- Backs up a thin cover where a bracket for an instrument tube is screwed on.
- The cover is 1.5 mm aluminium, painted, with a flat back between two creases 206 mm apart. This part lies against its inside; the bracket's blocks, 30 mm high and 8 mm thick, lie outside.
- At each block, two M4 × 12 screws pass from inside through this part and the cover into the block's threads, 10 mm either side of the centre line. At least 5 mm of thread must engage.
- Air slots in the cover begin 39 mm above the lower block's centre and end 69 mm below the upper one's.
- One earth wire for the cover ends here, on an M4 press-in stud that needs a 4 mm hole, 60 mm from the centre line.
- Load: about 1 kg hanging behind the cover, plus knocks.
- Two per cart, 40 a year.

Screwed to 1.5 mm sheet alone, the bracket would flex the middle of the flat. A strip behind it carries the load out toward the creases, where the cover is stiff.

The strip is 190 mm long, 8 mm short of each crease, so it clears the bend radii. It is 30 mm high, like the block outside, and stays clear of the air slots. At 4.76 mm it is (4.76 / 1.52)³, about 31 times, as stiff as the same width of cover. The M4 × 12 screws still reach 5.7 mm into the block.

It is aluminium 5052-H32, cut on the laser with 3 mm corners; the holes are drilled in a jig. Both strips get the stud's hole, though only one receives a stud, so there is a single piece to stock. The metal is left unpainted for the earth contact. That alone does not earth the cover, which is painted: its inside must be masked before painting where the strip with the stud lies, so that bare metal meets bare metal round the two screws.

The model, in CadQuery:

```python
"""Cradle stiffener. Spreads the cradle's load to the creases of the rear cover."""

import cadquery as cq

CLEARANCE = {3: 3.4, 4: 4.5, 5: 5.5, 6: 6.6, 8: 9.0}  # ISO 273 medium
STUD_D = 4
PLATE_T = 4.76
CRADLE_BLOCK = (8, 30)
CRADLE_SCREW_Y = 10
STIFFENER_L, STIFFENER_EARTH_Y = 190, -60  # inside the rear cover, behind each block
SIDES = (-1, 1)  # near, far

result = (
    cq.Workplane("YZ")
    .rect(STIFFENER_L, CRADLE_BLOCK[1])
    .extrude(PLATE_T)
    .edges("|X")
    .fillet(3)
    .faces(">X")
    .workplane(origin=(0, 0, 0))
    .pushPoints([(s * CRADLE_SCREW_Y, 0) for s in SIDES])
    .hole(CLEARANCE[4])
    .pushPoints([(STIFFENER_EARTH_Y, 0)])
    .hole(STUD_D)
)
```
